A driverless cart backs at walking pace or less, and a foam safety bumper meets obstacles first. The part wanted here carries that bumper behind the frame. Positions are from the line through the two rear posts, and from the cart's centreline.

1. The posts are 28 mm tubes at ±289 mm that stand on this part.
2. Two mounting plates for the bumper sit at ±150 mm, with their front faces 90 mm behind the post line.
3. Castors swivel at ±202 mm on the post line, at the same height, and sweep circles of 63 mm radius.
4. People will step on it: 80 kg on one foot, anywhere.
5. Wet wiping with disinfectant; no sharp or open ends.
6. 20 a year.

One tube, bent twice into a U, links both posts and needs no corner joints. I use 20 × 2 mm 304.

Its rear run has its axis 80 mm behind the posts, so its back meets the plates at 90. Its front face is at 70 mm, 7 mm clear of the swinging castors.

The bends have a 50 mm radius. They begin 30 mm behind the post line, so each 28 mm post, which reaches 14 mm back, stands on straight tube. The ends run 17 mm ahead of the line and take plugs.

The foot is the hard case. If the corners merely rested, 785 N × 578 / 4 would give 113 N m, or 244 MPa, too much for 304. The short side legs resist twisting, and I estimate that they take about 40 N m off. That leaves some 157 MPa, to be confirmed with a load test.

The part in build123d (millimetres):

```python
"""Rear rail. y = 0 is at the tube's two ends, 17 mm ahead of the post line, and +y points to the rear.

BUMPER_YS count from the cart's middle, 320 mm ahead of the post line.
"""

from build123d import *

WALL = 2
POST_X = 289
RAIL_D = 20
RAIL_TAIL = 32
BOW_Y = -335
BUMPER_YS, BUMPER_R = (-BOW_Y - RAIL_TAIL, 400), 50  # ends and back of the rear rail, which carries the safety bumper
Y = Vector(0, 1, 0)

reach = BUMPER_YS[1] - BUMPER_YS[0]
with BuildPart() as part:
    with BuildLine() as path:
        FilletPolyline((-POST_X, 0), (-POST_X, reach), (POST_X, reach), (POST_X, 0), radius=BUMPER_R)
    with BuildSketch(Plane((-POST_X, 0, 0), z_dir=Y)):
        Circle(RAIL_D / 2)
        Circle(RAIL_D / 2 - WALL, mode=Mode.SUBTRACT)
    sweep(path=path.wire())

result = part.part
```
